Under a sprayer's rear tank hang a drain sump and a motorised suction valve, both exposed to stones and vine stumps. This piece carries the valve, leaves room for the sump and shields the valve from behind. The datum is the tank's middle, on the underside of its two cradles, which are 30 mm wide and centred 280 mm left and right. The sump is 400 × 80 mm at its top, inside the tank, and has narrowed to 385 × 80 mm where it passes down through this level. The valve's axis is 150 mm left and 51 mm down. Its foot faces rearward at 75 mm behind the middle, with two M5 threads 184 and 206 mm left. A 15 mm hose leaves it to the rear. The valve's drive reaches 73 mm down. Spray chemicals wet everything; 100 a year.

One folded sheet does both jobs. A level plate, 660 × 144 mm, spans the two cradles and is welded under them. Its 416 × 96 mm opening leaves 8 mm along the sump's sides and 15 mm at its ends, so the moulded tank can stray without rubbing.

Along the rear edge, flanges fold down. The one behind the valve is 125 mm wide and reaches 78 mm below the plate's top, which covers the drive's 73 mm. The valve's foot seats on its inner face through two 5.5 mm holes, so the screws go in from behind. A 34 mm hole passes the hose together with its clip. A second flange of the same depth stands to the left, with a slot in it, and a shorter one to the right. The valve's flange and the shorter one stiffen the narrow strip beside the opening.

S235, 3 mm thick, is laser-cut, folded at 3 mm inside radius, and zinc-plated with the carrier.

The part in build123d (millimetres):

```python
"""Valve guard. Welded under both cradles, round the sump; the suction valve is screwed to a flange. The origin is under the tank's middle, in the top face."""

from build123d import *

PLATE = 6  # frame, levers and links
EDGE_BREAK, BARE_HOLE = 0.3, 24  # large sheet pieces are brushed where a hand meets them; smaller holes stay as cut
TANK_DEEP = 160
VALVE_X = -150
REAR_SUMP = (200, 40, 20, 40)
CRADLE_X = 280
CRADLE_T = 5
SHELF_T = 3
THREADS = {6: (1, 10, 6.6, 14.2, 6.6), 8: (1.25, 13, 8.1, 18, 9), 10: (1.5, 15, 9.2, 22.3, 11), 12: (1.75, 16, 11.5, 26.6, 13.5)}
CLEAR = {5: 5.5, **{d: row[4] for d, row in THREADS.items()}}
Z = Vector(0, 0, 1)
UP = (Align.CENTER, Align.CENTER, Align.MIN)


def outline(corners, plane=Plane.XY):
    """A polygon through corners (u, v) or (u, v, radius)."""
    with BuildSketch() as shape:
        Polygon(*[c[:2] for c in corners], align=None)
        for u, v, r in (c for c in corners if len(c) == 3):
            fillet(shape.vertices().sort_by_distance((u, v, 0))[0], r)
    return plane * shape.sketch


def plate(plane, corners, thick, mode=Mode.ADD):
    extrude(outline(corners, plane), thick, dir=plane.z_dir, mode=mode)


def holes(plane, points, d, deep=PLATE):
    """Holes that run from the plane along its normal."""
    with Locations(*[plane.location * Pos(*p) for p in points]):
        Cylinder(d / 2, deep, align=UP, mode=Mode.SUBTRACT)


def fold(start, end, inside, thick, r, angle=90):
    """Bends a sheet along an edge of its inner face, toward inside. Gives the flange's inner plane: x along the edge, y away from the bend."""
    start, end, inside = Vector(start), Vector(end), Vector(inside)
    along = (end - start).normalized()
    axis = Axis(start + inside * r, -along)
    revolve(Face(Wire.make_polygon([start, end, end - inside * thick, start - inside * thick])), axis, angle)
    out = -inside.rotate(Axis((0, 0, 0), -along), angle)
    return Plane(start + (inside + out) * r, x_dir=along, z_dir=out)


def tab(plane, wide, long, thick, r=3):
    plate(plane, [(0, 0), (wide, 0), (wide, long, r), (0, long, r)], thick)


def break_edges(sheet, thick):
    """Chamfers the cut edges on both faces of a sheet piece, round its bends too."""
    beside, chamfers = {}, []
    for face in sheet.faces():
        for edge in face.edges():
            beside.setdefault(edge, []).append(face)
    for edge, faces in beside.items():
        at = edge @ 0
        u, v = faces[0].normal_at(at), faces[-1].normal_at(at)
        square, across = abs(u.dot(v)) < 0.1, abs(edge.length - thick) < 0.001
        if square and not across and not (edge.is_closed and 2 * edge.radius < BARE_HOLE):
            section = Face(Wire.make_polygon([at + corner * EDGE_BREAK for corner in (u - v * 2, u + v, v - u * 2)]))
            chamfers.append(Solid.sweep(section, Wire([edge]), is_frenet=True))
    add(chamfers, mode=Mode.SUBTRACT)


def block(low, high, r=0, axis=Axis.Z, mode=Mode.ADD):
    shape = Pos(low) * Box(*(Vector(high) - Vector(low)), align=Align.MIN, mode=Mode.PRIVATE)
    add(shape.fillet(r, shape.edges().filter_by(axis)) if r else shape, mode=mode)


ELBOW_TAIL = (40, 0, 16)
VALVE_DROP = REAR_SUMP[3] + ELBOW_TAIL[2]  # from the tank's floor to the axis of the suction valve, level with the sump's elbow
GUARD_Y, VALVE_FOOT_XS = TANK_DEEP / 2 - 8, (-56, -34)
GUARD_FLANGES = ((-342, -225, 72), (-220, -95, 72), (35, 105, 42))  # left, right, length
GUARD_SLOT, GUARD_SLOT_L, GUARD_SLOT_W = (-278, -22), 80, 12
brushed = True

flange, (half, wide, *_) = Plane.XZ.offset(GUARD_Y + SHELF_T), REAR_SUMP
with BuildPart() as guard:
    block((-350, -GUARD_Y, -SHELF_T), (CRADLE_X + 30, GUARD_Y, 0), 4)
    block((-half - 8, -wide - 8, -SHELF_T), (half + 8, wide + 8, 0), 15, mode=Mode.SUBTRACT)
    for left, right, long in GUARD_FLANGES:
        tab(fold((right, -GUARD_Y, -SHELF_T), (left, -GUARD_Y, -SHELF_T), -Z, SHELF_T, SHELF_T), right - left, long, SHELF_T, 6)
    holes(flange, [(VALVE_X, CRADLE_T - VALVE_DROP)], 34, SHELF_T)
    holes(flange, [(VALVE_X + x, CRADLE_T - VALVE_DROP) for x in VALVE_FOOT_XS], CLEAR[5], SHELF_T)
    with BuildSketch(flange):
        with Locations(GUARD_SLOT):
            SlotOverall(GUARD_SLOT_L, GUARD_SLOT_W)
    extrude(amount=SHELF_T, mode=Mode.SUBTRACT)
    if brushed:
        break_edges(guard.part, SHELF_T)

result = guard.part
```
